- Four of these hold the rods and scraper blades of an ice cream beater on its central bar.
- Datum: the bar's axis. The bar is 16 mm in diameter; the spider is welded to it.
- Two helical rods, 8 mm thick, run past at 0° and 180° with their centres 36 mm out, and are welded on.
- Blades lie flat against the spider 32 mm from the axis, at 120° and 240°. A 5 mm pin holds one and a 6 mm pin the other; each blade spans two spiders and hangs on one pin of each size. Each pin is 14 mm long, must stand out by 9 mm, and is welded all round.
- The cylinder's bore is 90 mm. Thick product must pass along it through the spider.
- The end pusher, a 2 mm plate of 68 × 26 mm with two vanes, lies flat on the front spider's face and is welded to the bar.
- The drive shaft's collar, 24 mm in diameter, butts on the rear spider's back.
- The beater turns with 32 N m, 65 N m at peak, shared by the four.
- Washed daily; no crevices that can't be rinsed.
- 1,200 a year.

Rods and blades both want flat seats at 32 mm, at multiples of 60°. A hexagon 64 mm across flats gives them all, and a laser cuts it from 8 mm 304 plate in one pass. Its corners reach 37 mm from the axis, 8 mm short of the bore.

The centre hole is 16.2 mm, a slip fit for welding. The weld must run all round the bar on both faces, and all round each rod's seat, or the gaps there can't be rinsed. On the rear spider's back the drive shaft's collar is in the way; there the weld must run all round the collar, on the 2 mm of plate between it and the holes. Six 12 mm holes on a 20 mm radius let the product through. The webs between them are 8 mm wide at their narrowest, 17.3 mm from the axis: 16 N m at that radius is about 920 N on 6 × 64 mm², or 2.4 MPa of shear.

On the front spider the end pusher covers most of four of the six holes, and leaves a crevice between the two plates that can't be rinsed. The pusher's designer is therefore asked to move it 8 mm forward along the bar before the beater is welded; its vanes then still clear the cylinder's head by 5.5 mm with the beater right forward. The gap is tight for a torch, so the spider's front is welded before the pusher goes on, and the pusher is then welded from its own front, right through its 2 mm.

The pins' seats are drilled into two edges afterwards, 5 mm deep, which leaves 9 mm of each pin standing out. Plate of 8 mm keeps 1 mm beside the 6 mm pin. The blades' holes clear the pins by only 0.25 mm a side, so a bead on the flat would hold a blade off it. Each seat's mouth therefore has a 0.5 mm chamfer, where the pin is fused in without filler and nothing stands proud of the flat. At the mouth that leaves only 0.5 mm of plate beside the 6 mm pin, which can burn away, so the weld must first be tried on scrap. The unequal pins keep a blade from going on end for end. Inside out it does go on, but its corner then reaches 47.6 mm from the axis, and the beater won't enter the bore.

The model, in build123d:

```python
"""Spider."""

import math
from functools import cache
from build123d import *

def polar(radius, angle, centre=(0, 0)):
    return (centre[0] + radius * math.cos(math.radians(angle)), centre[1] + radius * math.sin(math.radians(angle)))


SPINE_D = 16
SPIDER_FLATS = 64
SPIDER_T = 8
BLADE_PINS = (5, 6)
BLADE_SOCKET = 5
PIN_CHAMFER = 0.5  # at each seat's mouth: the pin is fused in there, flush with the flat
BLADE_FLATS = (120, 240)
WAY = {"+X": (1, 0, 0), "-X": (-1, 0, 0), "+Y": (0, 1, 0), "-Y": (0, -1, 0), "+Z": (0, 0, 1), "-Z": (0, 0, -1)}


def across(axis, level):
    """The sketch plane square to an axis. Its coordinates are (y, z) for X, (x, z) for Y and (x, y) for Z."""
    return {"X": Plane.YZ.offset(level), "Y": Plane.XZ.offset(-level), "Z": Plane.XY.offset(level)}[axis]


def discs(d, centres=((0, 0),)):
    with BuildSketch() as s:
        with Locations(*centres):
            Circle(d / 2)
    return s.sketch


def hexagon(flats, angle=0):
    with BuildSketch() as s:
        RegularPolygon(flats / 2, 6, major_radius=False, rotation=angle)
    return s.sketch


def outline(corners, r=0):
    """A polygon with rounded corners; a corner's third number is its own radius."""
    if sum(a[0] * b[1] - b[0] * a[1] for a, b in zip(corners, [*corners[1:], corners[0]])) < 0:
        corners = corners[::-1]
    with BuildSketch() as s:
        Polygon(*[c[:2] for c in corners], align=None)
        for u, v, *own in corners:
            if radius := own[0] if own else r:
                fillet(s.vertices().sort_by_distance((u, v, 0))[0], radius)
    return s.sketch


def pad(axis, sketch, start, end, mode=Mode.ADD):
    """Extrudes a sketch along an axis from start to end."""
    extrude(across(axis, min(start, end)) * sketch, abs(end - start), dir=WAY["+" + axis], mode=mode)


def pocket(axis, sketch, start, end):
    pad(axis, sketch, start, end, Mode.SUBTRACT)


def holes(axis, d, centres, start, end):
    pocket(axis, discs(d, centres), start, end)


def turned(profile, places=(Location(),), mode=Mode.ADD):
    """Revolves a profile of (radius, height) about the z axis of each place."""
    section = Plane.XZ * outline(profile)
    for place in places:
        revolve(place * section, Axis.Z.located(place), mode=mode)


def blade_pin_seats():
    return [Rot(0, 0, a) * Pos(SPIDER_FLATS / 2 - BLADE_SOCKET, 0, SPIDER_T / 2) * Rot(0, 90, 0) for a in BLADE_FLATS]


@cache
def make_spider():
    """Two flats carry the helical rods, and two a blade's pin, which is welded all round."""
    with BuildPart() as p:
        pad("Z", hexagon(SPIDER_FLATS, 30), 0, SPIDER_T)
        holes("Z", SPINE_D + 0.2, [(0, 0)], 0, SPIDER_T)
        holes("Z", 12, [polar(20, a) for a in range(30, 360, 60)], 0, SPIDER_T)
        for d, place in zip(BLADE_PINS, blade_pin_seats()):
            turned([(0, -0.3 * d), (d / 2, 0), (d / 2, BLADE_SOCKET - PIN_CHAMFER), (d / 2 + PIN_CHAMFER, BLADE_SOCKET), (0, BLADE_SOCKET)], [place], Mode.SUBTRACT)
    return p.part


result = make_spider()
```
